- Keeps rain out of an outdoor control box, between a folded housing and its removable face.
- Housing rim: 2 mm sheet edge, 108 mm wide and 168 mm high outside. Above 109 mm the sides slope in to a 66 mm wide top. The folded corners leave small steps.
- Face: flat sheet, 1 mm larger than the rim all round.
- Gap between rim and face: 2.6 mm, set by three rigid posts inside the box. The posts are hexagons, 7 mm across flats and 8.1 mm across corners. The nearest post's centre is 9 mm in from the rim's outside.
- The face comes off for service, and the seal must come with it and work again.
- Only three screws press the face, so the seal must be soft.
- Yearly need: 150.

A gap fixed by posts means that the seal's free thickness sets its squeeze. I choose closed-cell foam 4 mm thick: pressed to 2.6 mm it gives up 35%, enough to fill the steps at the folded corners without bowing a face held at three points. Solid rubber would need far more force for the same squeeze.

The shape is one closed frame, so there is no joint to leak. Its band is 6 mm wide: 1 mm outside the rim, level with the face's edge, and 5 mm inward. The 2 mm sheet edge then lands on foam even if the face sits a little off centre, and the band ends where the posts begin.

The foam is self-adhesive and sticks to the face, so it comes off with it. Cutting from sheet suits the quantity and the flat shape.

CAD program (build123d, mm):

```python
"""Panel gasket. y is the height above the ground; the housing rim's lower edge lies at y = 316."""

from build123d import *

PANEL_W = 108
PANEL_TOP_W = 66
PANEL_Z = 316
PANEL_SHOULDER = 425
PANEL_TOP = 484
GASKET_T = 4
GASKET_OUT = 1
GASKET_IN = 5
PANEL_OUTLINE = [(-PANEL_W / 2, PANEL_Z), (PANEL_W / 2, PANEL_Z), (PANEL_W / 2, PANEL_SHOULDER), (PANEL_TOP_W / 2, PANEL_TOP), (-PANEL_TOP_W / 2, PANEL_TOP), (-PANEL_W / 2, PANEL_SHOULDER)]

with BuildPart() as gasket:
    with BuildSketch():
        outline = Polygon(*PANEL_OUTLINE, align=None, mode=Mode.PRIVATE)
        offset(outline, amount=GASKET_OUT, mode=Mode.ADD)
        offset(outline, amount=-GASKET_IN, kind=Kind.INTERSECTION, mode=Mode.SUBTRACT)
    extrude(amount=GASKET_T)

result = gasket.part
```
